The pawl that holds a shifter's gear rocks on this pin, which stands in the die-cast housing like a post. Depths run down from the face of the housing's boss.

1. Boss: a 3.5 mm hole, 5 mm deep from the face. The pin is pressed in from below and must stop at a definite depth.
2. A coil spring, 4.8 mm inside, surrounds the pin between depth 1.2 and 5.1 mm and needs guiding.
3. The pawl has a 3.15 mm bore from depth 5.3 to 8.9. It must not climb towards the spring.
4. A plate with a 3.1 mm hole, at depth 9.0 to 10.2, ties the pin to the main shaft.
5. Another spring's leg, 1 mm wire, hooks behind the pin at depth 13.3 with about 6 N.
6. The lower housing's socket ends at depth 15.1.
7. The pawl pushes sideways with about 48 N at depth 6.2, and rocks at every shift.
8. Number: 60,000 a year, in damp surroundings.

The neighbours ask for three diameters in a row: 3.5 mm in the boss, a thicker part in the spring, and 3 mm in the pawl and plate. Each step shrinks away from the middle, so the pin can be extruded from wire at both ends with no turning. It is 16MnCr5, case hardened because the pawl rocks on it, and zinc plated.

The middle is 4.5 mm across and 5.1 mm long. Its upper shoulder stops the pin against the boss, it guides the 4.8 mm coil, and its lower shoulder stands 0.2 mm clear of the pawl and keeps it from climbing.

The spigot is knurled 0.09 mm over its hole and tapers at the end to start straight. At the boss the pawl's push bends it with 48 x 6.2 = 300 N mm, only about 70 MPa on 3.5 mm.

The 3 mm end runs to depth 14.8, past the spring's leg and 0.3 mm short of the socket's floor, with a small chamfer for threading the pawl and plate.

CAD program (FreeCAD, mm):

```python
"""Holding pin, with z up along its axis. The boss's face is at z = 8, so the brief's depths are 8 - z."""

import FreeCAD as App
import Part
from FreeCAD import Vector

ROOF_Z = 13
KNURL = 0.09  # what the spigot's knurl stands over its hole, on the diameter; drawn smooth
FLANGE_Z = 8
PIN_D = 3
ARBOR_D = 4.5
SPIGOT_D = 3.5
PIN_END = -6.8
PAWL_TOP = 2.7
PIN_R = PIN_D / 2
ARBOR_R = ARBOR_D / 2
HOLDING_PIN = [(0, PIN_END), (PIN_R - 0.3, PIN_END), (PIN_R, PIN_END + 0.3), (PIN_R, PAWL_TOP + 0.2), (ARBOR_R, PAWL_TOP + 0.2),
               (ARBOR_R, FLANGE_Z), ((SPIGOT_D + KNURL) / 2, FLANGE_Z), ((SPIGOT_D + KNURL) / 2, ROOF_Z - 0.8),
               (SPIGOT_D / 2 - 0.2, ROOF_Z - 0.3), (0, ROOF_Z - 0.3)]

points = [Vector(r, 0, z) for r, z in HOLDING_PIN]
profile = Part.Face(Part.makePolygon(points + points[:1]))
result = profile.revolve(Vector(0, 0, 0), Vector(0, 0, 1), 360)
Part.show(result)
```
